A small standing figure has legs made of two glued halves, and the joint runs down the middle of each thigh. A grey trim piece is to hide it there.

- The thigh's front is 23.2 mm ahead of the leg's axis at 46 mm above the ground, 20.6 at 51, 16.2 at 56 and 11.3 at 60. The thigh is about 34 mm wide, with rounded flanks.
- An 11 mm wide key with a round front, split by the same joint, rises out of the thigh into the body. It reaches 21 mm ahead of the axis and must stay free from 62.8 mm up, where it enters the body.
- Room: above the knee panel, which ends at 45 mm, and below the body at 62.8 mm.
- The same piece must fit both legs.
- It carries no load except fingers.
- 120,000 a year.

The piece only has to cover a line and look deliberate, so it is a thin ABS shell, moulded in grey so that it needs no paint. It follows the thigh's curve with a 0.1 mm gap for cement and is 1 mm thick.

At 25.4 mm wide it stops over 4 mm short of each flank, where the surface turns away sharply. It runs from 48 to 59.6 mm above the ground, so it clears both the knee panel and the body. The corners have a 4 mm radius.

The key stands proud of the upper thigh, and the joint runs up its front too. A plate notched round the key hides the line only from 48 to about 52 mm, and some 11 mm shows between there and the body. So the plate carries on over the key as a 1 mm skin round its front and flanks, 0.1 mm clear of them, up to the plate's top at 59.6 mm. Only two gaps of 3 mm stay open, one under the body and one above the knee panel.

The skin's flanks have 0.6° of draft. The mould opens forward, 1° off level, so that the upper edge, some 10 mm deep at the key, draws too. The skin also locates the plate sideways while the cement sets. The plate is symmetrical and fits either leg.

CAD program (build123d, mm):

```python
"""Thigh plate."""

import functools
import math
from itertools import accumulate
from build123d import *

X, Y, Z = Vector(1, 0, 0), Vector(0, 1, 0), Vector(0, 0, 1)
SIDES = (1, -1)
FAR = 140  # reach of a cut that goes through everything
WALL = 2.0
SKIN_DRAFT, DRAFT = 2.0, 0.6  # on the leg's skin, and on the plate's upper and lower edges and its flanks beside the key
SEAM = 0.1
FLOOR_Z = 62.8
LEG_FULL = 4.2
LEG = [(11, -9, 17.4, 15.5), (16, -9, 18.2, 15.5), (18.6, -9.2, 19.8, 15.7), (20.6, -10.6, 21.4, 16.8), (24, -10, 23.2, 16.9), (27.5, -6.2, 24.5, 16.8), (30.5, -1.2, 25.2, 16.6),
       (33.5, 0.4, 25.4, 16.6), (37, -1.6, 25.3, 16.7), (41, -6, 24.6, 17), (46, -9, 23.2, 17.3), (51, -9.5, 20.6, 17.3), (56, -9.3, 16.2, 17.2),
       (60, -8.6, 11.3, 16.4), (62, -7.4, 7.8, 14.6), (FLOOR_Z - 0.05, -5.8, 4.6, 12.4)]
THIGH_PLATE, THIGH_CORNER, THIGH_THICK = (25.4, 48, 59.6), 4, 1.0
KEY_WIDE = 11
KEY_Y = (-10, 21)
KEY_Z = 46
KEY_TOP = FLOOR_Z + WALL + 0.3
KEY_FLARE = (KEY_Y[1] - KEY_WIDE / 2) * math.tan(math.radians(DRAFT))  # gives the plate's flanks beside the key their draft


def block(xs, ys, zs):
    """A box between two values on each axis."""
    (x0, x1), (y0, y1), (z0, z1) = sorted(xs), sorted(ys), sorted(zs)
    return Solid.make_box(x1 - x0, y1 - y0, z1 - z0, Plane((x0, y0, z0)))


ALL = (-2 * FAR, 2 * FAR)


def outline(corners):
    """A sketch through corners (u, v, radius)."""
    with BuildSketch() as sketch:
        with BuildLine():
            Polyline([corner[:2] for corner in corners], close=True)
        make_face()
        for u, v, radius in corners:
            if radius:
                fillet(sketch.vertices().sort_by_distance((u, v, 0))[0], radius)
    return sketch.sketch


def both_sides(corners):
    """The corners of a right half, and their mirror images."""
    return [*corners, *((-u, v, radius) for u, v, radius in reversed(corners))]


def prism(sketch, plane, start, end):
    """A sketch on a plane, extruded between two distances from it."""
    with BuildPart() as part:
        extrude(plane.offset(start) * sketch, end - start, dir=plane.z_dir)
    return part.part


FRONT_VIEW = Plane((0, 0, 0), X, -Y)  # u is x, v is z, distances run toward -y


def faired(rows):
    """Rows at fine steps, on curves that pass through the given ones and never overshoot them."""
    steps = [chord(a, b) for a, b in zip(rows, rows[1:])]
    rates = [[(v - u) / h for u, v in zip(a, b)] for a, b, h in zip(rows, rows[1:], steps)]
    slopes = [rates[0], *([2 * p * q / (p + q) if p * q > 0 else 0 for p, q in zip(a, b)] for a, b in zip(rates, rates[1:])), rates[-1]]
    fine = []
    for k, h in enumerate(steps):
        count = math.ceil(8 * h)
        for t in (i / count for i in range(count)):
            fine.append([(1 + 2 * t) * (1 - t) ** 2 * a + t * (1 - t) ** 2 * h * p + t * t * (3 - 2 * t) * b + t * t * (t - 1) * h * q
                         for a, b, p, q in zip(rows[k], rows[k + 1], slopes[k], slopes[k + 1])])
    return [*fine, list(rows[-1])]


def chord(a, b):
    return math.hypot(b[0] - a[0], max(abs(v - u) for u, v in zip(a[1:], b[1:])))


def inset(rows, wall, open_below):
    """The rows of the surface that lies wall inside these (outside, if negative)."""
    low, high = rows[0][0] + (0 if open_below else max(wall, 0)), rows[-1][0] - max(wall, 0)
    least, inner = min if wall > 0 else max, []
    for z in (low + (high - low) * k / 300 for k in range(301)):
        near = [(row, math.copysign(math.sqrt(wall**2 - (row[0] - z) ** 2), wall)) for row in rows if abs(row[0] - z) <= abs(wall)]
        seam = min(near, key=lambda pair: abs(pair[0][0] - z))[0][4]
        inner.append([z, -least(-row[1] - off for row, off in near), least(row[2] - off for row, off in near), least(row[3] - off for row, off in near), seam])
    inner = [row for row in inner if row[2] - row[1] > 2 and row[3] - row[4] > 0.3]
    return [[low - 1, *inner[0][1:]], *inner] if open_below else inner


def evenly(rows, count):
    """So many rows at even steps: a loft through uneven sections bulges."""
    run, out, k = [0, *accumulate(chord(a, b) for a, b in zip(rows, rows[1:]))], [], 0
    for s in (run[-1] * i / (count - 1) for i in range(count)):
        while k < len(rows) - 2 and run[k + 1] < s:
            k += 1
        out.append([u + (v - u) * (s - run[k]) / (run[k + 1] - run[k]) for u, v in zip(rows[k], rows[k + 1])])
    return out


def section(row, full, across, pull, slope):
    """Half a superellipse that stands on the seam and leans in by the draft; its plane falls by slope along the pull."""
    z, start, end, crest, seam = row
    half, high = (end - start) / 2, crest - seam
    lean = min(high * math.tan(math.radians(SKIN_DRAFT)), half / 2)
    place = lambda u, h: across * u + pull * h - Z * (slope * h)
    origin, points = across * (start + half) + pull * seam + Z * z, []
    for t in (math.pi * k / 14 for k in range(15)):
        size = (abs(math.cos(t)) ** full + abs(math.sin(t)) ** full) ** (-1 / full)
        points.append(origin + place((half - lean * size * math.sin(t)) * size * math.cos(t), high * size * math.sin(t)))
    ends = [place(-lean, way * high) * (math.pi / 14) for way in SIDES]
    return Wire([Edge.make_spline(points, ends, parameters=list(range(15)), scale=False), Edge.make_line(points[-1], points[0])])


def sculpt(rows, full, pull, wall=0.0, past=0.0, slopes=(0, 0), count=40, open_below=False):
    """The half of a body that stands on its seam toward pull, lofted through level rows (z, from, to, crest, seam); crest and seam count along pull.
    wall: the surface so far inside. past: it begins so far behind the seam. slopes: the draft of its bottom and top."""
    fine, (low, high) = faired(rows), (rows[0][0], rows[-1][0])
    wires = []
    for z, start, end, crest, seam in evenly(inset(fine, wall, open_below) if wall else fine, count):
        slope = math.tan(math.radians(slopes[0] + (slopes[1] - slopes[0]) * (z - low) / (high - low)))
        wires.append(section((z + slope * past, start, end, crest, seam - past), full, Y if pull.X else X, pull, slope))
    return Solid.make_loft(wires)


def key_outline(more, flare=0.0):
    """The leg's key seen from above: round in front, square behind. more: so far outside it. flare: so much wider on each side at y = 0."""
    half, centre, back = KEY_WIDE / 2 + more, KEY_Y[1] - KEY_WIDE / 2, KEY_Y[0] - more
    flank = [(half, centre), *([(half + flare, 0)] if flare else []), (half, back + 0.8), (half - 0.7, back + 0.1)]
    with BuildSketch() as sketch:
        with BuildLine():
            Polyline(*flank, (0, back), *((-x, y) for x, y in reversed(flank)))
            ThreePointArc((half, centre), (0, centre + half), (-half, centre))
        make_face()
    return sketch.sketch


def on_seam(rows):
    return [(*row, 0) for row in rows]


@functools.cache
def leg_body(wall=0.0, past=0.5):
    return sculpt(on_seam(LEG), LEG_FULL, X, wall, past, (0, 1.2), 44, open_below=wall > 1)


def leg_patch(size, corner, ys):
    """A prism through the leg from front or back: a panel's outline, with draft from the seam."""
    wide, low, high = size
    lean = wide / 2 * math.tan(math.radians(DRAFT))
    flank = [(wide / 2, low + lean, corner), (wide / 2, high - lean, corner)]
    return prism(outline([(0, low, 0), *flank, (0, high, 0), *both_sides(flank)[2:]]), FRONT_VIEW, -ys[1], -ys[0])


with BuildPart() as part:
    add(leg_body(-THIGH_THICK - SEAM, 0.7))
    add(prism(key_outline(THIGH_THICK + SEAM, KEY_FLARE), Plane.XY, KEY_Z, KEY_TOP))  # outside of the skin over the key
    add(leg_patch(THIGH_PLATE, THIGH_CORNER, (0, FAR)), mode=Mode.INTERSECT)
    add(leg_body(-SEAM, 1), mode=Mode.SUBTRACT)
    add(prism(key_outline(SEAM, KEY_FLARE), Plane.XY, KEY_Z, KEY_TOP), mode=Mode.SUBTRACT)
    add(block((0, -FAR), ALL, ALL), mode=Mode.SUBTRACT)
    mirror(about=Plane.YZ)

result = part.part
```
